- Job: rear cross member of the welded base of a screwdriving station for window sashes. One per machine, 12 a year.
- Datum: the member's middle, x to the right; its top is 240 mm above the floor.
- It fits between two side members whose inner faces are 3,300 mm apart. Two longitudinal members, 120 mm wide and 80 mm high, meet its front at x = ±620.
- On top stand two fork pockets, 200 mm wide, at x = ±360, and bearing pads at ±1,400 and ±1,605.
- Also on top, on the centre line, M6 screws hold a terminal box (x = -1,284 and -756), an air unit (-715 and -525) and an earth lug (-1,340).
- Worst load: on the forks, the two pockets carry up to 10 kN, which hangs from the member's ends, 5 kN each.
- Dry hall. All joints to the frame are permanent.

Lifting decides the section. From a pocket's middle at 360 mm to the end at 1,650 mm, 5 kN has a lever of 1,290 mm, or 6.45 kN·m, which the member bears all the way between the pockets. Square tube 80 × 80 × 8 mm has a section modulus of about 47 cm³, so the stress is about 137 MPa, against a yield of 235 MPa for S235. It is also as high as the longitudinal members that meet it.

The 8 mm wall takes the M6 threads of the box, air unit and earth lug directly, so there are no nuts inside a closed tube. These five holes are drilled and tapped in a jig after welding, when heat can no longer shift them.

The tube is sawn to 3,300 mm. The side members close both ends, so a 7 mm hole in the underside lets the gas out during welding. The sawn edges are broken by 0.25 mm, and the tube is painted with the base. A spot 20 mm across about the earth lug's hole is masked and stays bare, since paint under the lug could cut the base off from its protective earth.

The model, in build123d:

```python
"""Rear tube."""

from typing import NamedTuple
from build123d import *

X, Y, Z = Vector(1, 0, 0), Vector(0, 1, 0), Vector(0, 0, 1)


class Bolts(NamedTuple):
    """A set of screws: where their heads bear, and the way their shanks point. Both mating pieces take their holes from it."""

    d: int
    length: int
    seats: list
    way: Vector
    head: str = "Cap"


def pair(half, middle=0):
    return [middle - half, middle + half]


def grid(xs, ys, zs):
    xs, ys, zs = (v if isinstance(v, (list, tuple)) else [v] for v in (xs, ys, zs))
    return [(x, y, z) for x in xs for y in ys for z in zs]


EDGE_BREAK = 0.25  # on cut edges; long tubes, profiles and folded sheets are too large for tumbler and mill, and are brushed to it by hand
SQUARE_TUBE = (80, 80, 8)
TUBE_CORNER, VENT_D = 1.5, 7  # corner radius in walls
SIDE_X = 1690
HALF_TUBE = SQUARE_TUBE[0] / 2
TERMINAL_BOX, BOX_X, AIR_UNIT_X = (500, 120, 220), -1020, -620
BOX_BOLTS = Bolts(6, 12, grid(pair(TERMINAL_BOX[0] / 2 + 14), 0, 3), -Z)
EARTH_X, EARTH_LUG = -1340, (12, 1, 24, 8)  # ring, its thickness, to the barrel's end, barrel
EARTH_BOLTS = Bolts(6, 12, [(0, 0, EARTH_LUG[1])], -Z, "Hexagon")
AIR_BOLTS = Bolts(6, 12, grid(pair(95), 0, 3), -Z)


class Frame:
    """An origin and three axes. The frame of a mirrored unit is left-handed."""

    def __init__(self, origin=(0, 0, 0), x=X, y=Y, z=Z):
        self.origin, self.axes = Vector(origin), (x, y, z)

    def way(self, v):
        return sum((axis * part for axis, part in zip(self.axes, Vector(v))), Vector())

    def point(self, *p):
        return self.origin + self.way(Vector(*p))

    def local(self, *p):
        return Vector(*((Vector(*p) - self.origin).dot(axis) for axis in self.axes))

    def at(self, *origin, x=X, z=Z):
        return Frame(self.point(*origin or (0, 0, 0)), self.way(x), self.way(z.cross(x)), self.way(z))

    def right_handed(self):
        return Frame(self.origin, self.axes[1].cross(self.axes[2]), *self.axes[1:])

    def bolts(self, b):
        return b._replace(seats=[self.point(p) for p in b.seats], way=self.way(b.way))

    def turning(self, start, toward):
        """The axis that turns one of this frame's directions toward another."""
        return self.way(start).cross(self.way(toward))


HERE = Frame()
UP = (Align.CENTER, Align.CENTER, Align.MIN)


def rounds(points, way, d, length, mode=Mode.ADD):
    with Locations(*[Plane(Vector(p), z_dir=way) for p in points]):
        Cylinder(d / 2, length, align=UP, mode=mode)


def holes(points, way, d, depth):
    rounds(points, way, d, depth, Mode.SUBTRACT)


def tapped_through(b):
    holes(b.seats, b.way, b.d, b.length + 20)


def end_edges(part, axis):
    """The cut edges at both ends of a length of one section."""
    return part.faces().filter_by(axis).edges()


def tube(section, length, vent=False):
    """Hollow section along x about its middle; one that welding closes has a vent in its underside."""
    w, h, wall = section
    with BuildPart() as p:
        with BuildSketch(Plane.YZ):
            RectangleRounded(w, h, TUBE_CORNER * wall)
            RectangleRounded(w - 2 * wall, h - 2 * wall, (TUBE_CORNER - 1) * wall, mode=Mode.SUBTRACT)
        extrude(amount=length / 2, both=True)
        chamfer(end_edges(p, Axis.X), EDGE_BREAK)
        if vent:
            holes([(0, 0, 0)], -Z, VENT_D, h)
    return p.part


def end_tube():
    return tube(SQUARE_TUBE, 2 * (SIDE_X - HALF_TUBE), vent=True)


with BuildPart() as p:
    add(end_tube())
    tapped_through(HERE.at(BOX_X, 0, HALF_TUBE).bolts(BOX_BOLTS))
    tapped_through(HERE.at(AIR_UNIT_X, 0, HALF_TUBE).bolts(AIR_BOLTS))
    tapped_through(HERE.at(EARTH_X, 0, HALF_TUBE).bolts(EARTH_BOLTS))

result = p.part
```
